This part holds the main bearing of a rover's arm above its worm drive.

- Datum: the arm's turning axis, x forward, y left; heights from the tops of four posts.
- Posts at (±62, ±85), each with an M6 screw from above.
- Bearing on top: outer ring 120 mm across, eight M5 screws on a 105 mm circle, the first at 22.5°. The inner ring, 87 mm across, turns. The ring must be centred to a few hundredths.
- Worm housing below, its top level with the posts: M4 screws at (±26, 65.4), and 4 mm dowels at (−14, 65.4) and (38, 65.4), pressed into the housing. They set the gear centres.
- Loads: tilting moment 190 N m from any side, weight 250 N, peak torque 72 N m on a gear of 34 mm pitch radius.
- A turning cover's rim passes 7.5 mm above the post tops.
- One a year.

Two things must agree here: the bearing's centre and the worm's distance from it. So the plate is laser cut from 6061-T6, and the dowel holes for both are reamed in one set-up on the mill.

The bearing has no bored seat. Three 4 mm dowels, pressed in on a 124.02 mm circle, touch its rim with 0.01 mm of play. That keeps the plate flat and saves a large, accurate bore.

At its peak the gear pushes with 72 / 0.034 = 2.12 kN along the worm, 65.4 − 34 = 31.4 mm from the line of the two housing dowels. Each dowel takes half, 1.06 kN, and the couple adds 2.12 × 31.4 / 52 = 1.28 kN across. The 20° teeth also force the gears apart with 0.77 kN, of which the dowel nearer the mesh takes 0.77 × 38 / 52 = 0.56 kN. Together they put √(1.06² + 1.84²) = 2.1 kN on that dowel, or 169 MPa in shear, which hardened pins bear easily, and the screws only clamp.

The tilting moment puts 190 / 0.124 = 1.5 kN on a pair of posts. A thickness of 6 mm takes the 5.3 mm by which M5 × 16 screws reach past the bearing, and stays 1.5 mm under the cover's rim. The 90 mm middle hole clears the turning ring by 1.5 mm. Three slots between the hole groups save mass.

CAD program (build123d, mm):

```python
"""Bearing plate."""

import math
from functools import cache
from build123d import *

END_DOWEL_D, END_DOWEL_TIGHT, END_DOWEL_FREE = 4, 3.98, 4.02
ADAPTER_PCD = 52
CORNER = ADAPTER_PCD / 2 * math.sqrt(0.5)
POSTS = [(x, y) for x in (-62, 62) for y in (-85, 85)]
PLATE_T = 6
RING_D = 120
RING_OUT_PCD = 105
MODULE = 2
WHEEL_TEETH = 34
WORM_PD = 26
WORM_AT = (MODULE * WHEEL_TEETH + WORM_PD) / 2
WORM_SCREWS = [(-26, WORM_AT + CORNER), (26, WORM_AT + CORNER), (36, WORM_AT - CORNER)]
WORM_DOWELS = [(-14, WORM_AT + CORNER), (38, WORM_AT + CORNER)]
CLEAR = {3: 3.4, 4: 4.5, 5: 5.5, 6: 6.6, 8: 9, 10: 11}
CUT = Mode.SUBTRACT


def polar(r, angle):
    return r * math.cos(math.radians(angle)), r * math.sin(math.radians(angle))


def circle_of(count, pcd, start=0):
    return [polar(pcd / 2, start + 360 * k / count) for k in range(count)]


def outline(corners):
    """A face through corners (x, y), each rounded if it has a radius as its third number."""
    if sum(a[0] * b[1] - b[0] * a[1] for a, b in zip(corners, corners[1:] + corners[:1])) < 0:
        corners = corners[::-1]
    points, turns, edges = [Vector(c[0], c[1]) for c in corners], [], []
    for k, (corner, p) in enumerate(zip(corners, points)):
        a, b = (points[k - 1] - p).normalized(), (points[(k + 1) % len(points)] - p).normalized()
        r, half = corner[2] if len(corner) > 2 else 0, math.radians(a.get_angle(b)) / 2
        turns.append((p + a * (r / math.tan(half)), p + (a + b).normalized() * (r / math.sin(half) - r), p + b * (r / math.tan(half))) if r else (p,))
    for turn, after in zip(turns, turns[1:] + turns[:1]):
        if len(turn) == 3:
            edges.append(Edge.make_three_point_arc(*turn))
        if (after[0] - turn[-1]).length > 1e-6:
            edges.append(Edge.make_line(turn[-1], after[0]))
    return Face(Wire(edges))


def rect(x0, y0, x1, y1, r=0):
    return outline([(x0, y0, r), (x1, y0, r), (x1, y1, r), (x0, y1, r)])


def disc(d, at=(0, 0)):
    return Face(Wire.make_circle(d / 2, Plane((at[0], at[1], 0))))


def discs(d, points):
    return [disc(d, p) for p in points]


def pad(faces, z0, z1, plane=Plane.XY, mode=Mode.ADD):
    """Extrudes a sketch from z0 to z1 above its plane."""
    faces = faces if isinstance(faces, list) else [faces]
    level = plane.offset(min(z0, z1))
    extrude([level * f for f in faces], amount=abs(z1 - z0), dir=plane.z_dir, mode=mode)


def pocket(faces, z0, z1, plane=Plane.XY):
    pad(faces, z0, z1, plane, CUT)


def holes(d, points, z0, z1, plane=Plane.XY):
    pocket(discs(d, points), z0, z1, plane)


RING_DOWELS = circle_of(3, RING_D + END_DOWEL_D + 0.02, 30)  # they centre the bearing on its plate


@cache
def make_bearing_plate():
    with BuildPart() as part:
        pad(outline([(106, -65, 6), (106, 65, 6), (72, 98, 6), (-80, 98, 6), (-122, 50, 6), (-122, -50, 6), (-80, -98, 6), (72, -98, 6)]), 0, PLATE_T)
        pocket([disc(90), rect(-45, -88, 45, -68, 6), rect(70, -50, 96, 50, 6), rect(-110, -42, -70, 42, 6)], 0, PLATE_T)
        holes(CLEAR[6], POSTS, 0, PLATE_T)
        holes(CLEAR[4], WORM_SCREWS[:2], 0, PLATE_T)
        holes(END_DOWEL_FREE, WORM_DOWELS, 0, PLATE_T)
        holes(END_DOWEL_TIGHT, RING_DOWELS, 0, PLATE_T)
        holes(5, circle_of(8, RING_OUT_PCD, 22.5), 0, PLATE_T)
    return part.part


result = make_bearing_plate()
```
